An embroidery machine moves its hoop with a stepper motor that drives a cross shaft below it by a toothed belt. This part holds the motor. Datum: the cross shaft's axis, and the plane of the motor's mounting face.

- Motor: 56.4 mm square, 1.75 kg, 112 mm long behind the plane; pilot 38.1 mm; four 5.1 mm holes on a 47.1 mm square, for M4 screws with nuts.
- Its axis lies 72 mm above the shaft and must shift 2 mm up and down to set the belt.
- The 10 mm shaft passes through the plane.
- A guard's edge stands 4.5 mm in front of the plane, and a turning pulley 5 mm.
- The frame's flat top lies 21.6 mm below the shaft, with two tapped M5 holes 20 mm behind the plane, 18 mm either side of the shaft.
- The belt pulls the motor's shaft down with up to 300 N, 18.5 mm in front of the plane.
- Indoors; 200 a year.

The motor needs one upright face and one foot, so a single bend in 4 mm mild steel does it. It is laser-cut, which makes the slots at no extra cost, then bent and powder coated. Four millimetres also stays behind the guard's edge at 4.5.

The upright is 64 mm wide. The pilot opening is 39 mm wide and 43 high, and the four screw slots are 4.5 mm wide, so the motor slides 2 mm each way. A 12 mm hole clears the shaft. The foot runs back under the motor, where its two 5.5 mm holes meet the frame's threads.

The belt bends the upright with 300 N × 16.5 mm = 5.0 N m. Even if the strips beside the pilot opening, 25 × 4 mm together, took all of it, the stress would be 5,000 / 67 = 75 MPa, well under the steel's 235.

CAD program (FreeCAD, mm):

```python
"""Y motor bracket. Its origin is on the cross shaft, in the motor's face."""

import FreeCAD as App
import Part
from FreeCAD import Vector
from math import sin, tan

UP = Vector(0, 0, 1)
RIGHT = Vector(1, 0, 0)
BACK = Vector(0, 1, 0)
CLEAR = {2.5: 2.9, 3: 3.4, 4: 4.5, 5: 5.5, 6: 6.6, 8: 9}
DEPTH = 725  # of the machine's frame, front to back
TOP_BEAM_Z, TOP_BEAM_H = 825, 60
HOUSING_WALL = 5
HOUSING_TOP = 945
SEAT = 1  # milled out of the housing's ceiling after welding, where a rail of the hoop drive lies
BELT_SET = 2
Y_CEILING = HOUSING_TOP - HOUSING_WALL + SEAT
SLIDE_H = 16
BELT_OUT = 10.4
HANGER_FLANGE = 8
HANGER_TOP = Y_CEILING - SLIDE_H
Y_BELT_Z = HANGER_TOP - HANGER_FLANGE - BELT_OUT
CROSS_SHAFT_Y = DEPTH - 35
Y_MOTOR_X = -60
Y_MOTOR_RISE = 72
NEMA23 = 23.57


def outline(points):
    """A face within straight lines; a fourth number rounds that corner."""
    corners, runs = [Vector(*p[:3]) for p in points], []
    for k, corner in enumerate(corners):
        r = points[k][3] if len(points[k]) > 3 else 0
        if not r:
            runs.append([corner])
            continue
        before = (corners[k - 1] - corner).normalize()
        after = (corners[(k + 1) % len(corners)] - corner).normalize()
        half = before.getAngle(after) / 2
        middle = (before + after).normalize()
        runs.append([corner + before * (r / tan(half)), corner + middle * (r / sin(half) - r), corner + after * (r / tan(half))])
    edges = []
    for run, following in zip(runs, runs[1:] + runs[:1]):
        if len(run) == 3:
            edges.append(Part.Arc(*run).toShape())
        if (following[0] - run[-1]).Length > 1e-5:
            edges.append(Part.LineSegment(run[-1], following[0]).toShape())
    return Part.Face(Part.Wire(edges))


def both(half):
    return -half, half


def holes(points, way, d, depth):
    return [Part.makeCylinder(d / 2, depth, Vector(*point), way) for point in points]


def slots(points, d, travel, depth):
    """Each lets a round of diameter d move so far up or down."""
    tools = []
    for x, y, z in points:
        v, w, r = d / 2, travel + d / 2, d / 2 - 0.01
        face = outline([(x, y - v, z - w, r), (x, y + v, z - w, r), (x, y + v, z + w, r), (x, y - v, z + w, r)])
        tools.append(face.extrude(RIGHT * depth))
    return tools


def square(half, centre=(0, 0)):
    return [(centre[0] + u, centre[1] + v) for u in both(half) for v in both(half)]


Y_MOTOR_FEET = [(Y_MOTOR_X - 20, CROSS_SHAFT_Y + y) for y in both(18)]

foot = TOP_BEAM_Z + TOP_BEAM_H - Y_BELT_Z
top = Y_MOTOR_RISE + 32
section = outline([
    (-30, -32, foot),
    (4, -32, foot, 8),
    (4, -32, top),
    (0, -32, top),
    (0, -32, foot + 4, 4),
    (-30, -32, foot + 4),
])
bracket = section.extrude(BACK * 64)

cuts = slots([(0, 0, Y_MOTOR_RISE)], 39, BELT_SET, 4)
cuts += holes([(0, 0, 0)], RIGHT, 12, 4)
cuts += slots([(0, y, z) for y, z in square(NEMA23, (0, Y_MOTOR_RISE))], CLEAR[4], BELT_SET, 4)
cuts += holes([(x - Y_MOTOR_X, y - CROSS_SHAFT_Y, foot) for x, y in Y_MOTOR_FEET], UP, CLEAR[5], 4)

result = bracket.cut(cuts)
Part.show(result)
```
